Each coil side in a 200 V motor must be kept off the steel tooth that it is wound on. One piece goes on each flank of twelve teeth, so 720,000 are needed a year.
- The flank is 3.6 mm wide between the tooth's tip and the yoke, and 16 mm long. The corners at both sides have a 0.2 mm radius.
- From the flank to the middle of the slot there is 1.67 mm at the tip end and 2.63 mm at the yoke end.
- The coil is 96 turns of wire, 0.24 mm over the enamel, and needs nearly all the space.
- After winding, a thin folded closure is pushed over the coil and must lap inside this piece.
- About 1.6 mm of creepage to the steel at both ends.
- Winding at about 90 °C, soaked in epoxy.

Every tenth of a millimetre here is taken from the copper, so a moulded wall is out. PET film 0.125 mm thick insulates well enough and stands the temperature. It is die-cut flat, about 7.1 x 19 mm, and folded into a channel as it is pushed against the tooth, which suits 720,000 pieces a year.

The channel's back fills the 3.6 mm flank. One leg covers the tip side and is 1.5 mm high; the other runs along the yoke and is 2.4 mm high. Both stop about 0.2 mm short of the slot's middle, so they don't meet the film of the next tooth, yet leave a good lap for the closing film. The folds have a 0.25 mm outer radius and clear the 0.2 mm corners of the steel.

The 19 mm length lets the film stand 1.5 mm beyond the stack at each end. With the film's own thickness, that gives the 1.6 mm of creepage.

The part in OpenSCAD (millimetres):

```openscad
// Slot liner.

$fn = 96;

SHEETS = 32;
SHEET_T = 0.5;
STACK = SHEETS * SHEET_T;
TIP_X = 12.2;  // the slot's two ends
YOKE_X = 15.8;
LINER_T = 0.125;  // liner and closure box each coil side in, with 1.6 of creepage to the iron and two films between coils
LINER_OVER = 1.5;
LINER_LEGS = [1.5, 2.4];

LINER_W = YOKE_X - TIP_X;
LINER_L = STACK + 2 * LINER_OVER;

BEND_R = 1.5 * LINER_T;  // to the middle of the film
eps = 0.01;

// A U-shaped area up to the given height, its lower corners rounded by r about the centres of the bends.
module channel_area(r, top) {
    bend_x = LINER_W / 2 - LINER_T / 2 - BEND_R;
    bend_z = LINER_T / 2 + BEND_R;
    hull() {
        for (side = [-1, 1])
            translate([side * bend_x, bend_z])
                circle(r);
        translate([-bend_x - r, bend_z])
            square([2 * (bend_x + r), top - bend_z]);
    }
}

// A film that is folded into a channel: its back on the x axis, its legs toward the tooth's tip and the yoke.
module film_profile(legs) {
    difference() {
        channel_area(BEND_R + LINER_T / 2, legs[1]);
        channel_area(BEND_R - LINER_T / 2, legs[1] + eps);
        // the shorter leg, at the tooth's tip
        translate([-LINER_W / 2 - eps, legs[0]])
            square([LINER_W / 2, legs[1] - legs[0] + eps]);
    }
}

// Cut flat, and folded as it is pushed in; its back lies on the tooth, at z = 0.
module slot_liner() {
    rotate([90, 0, 0])
        linear_extrude(height = LINER_L, center = true)
            film_profile(LINER_LEGS);
}

slot_liner();
```
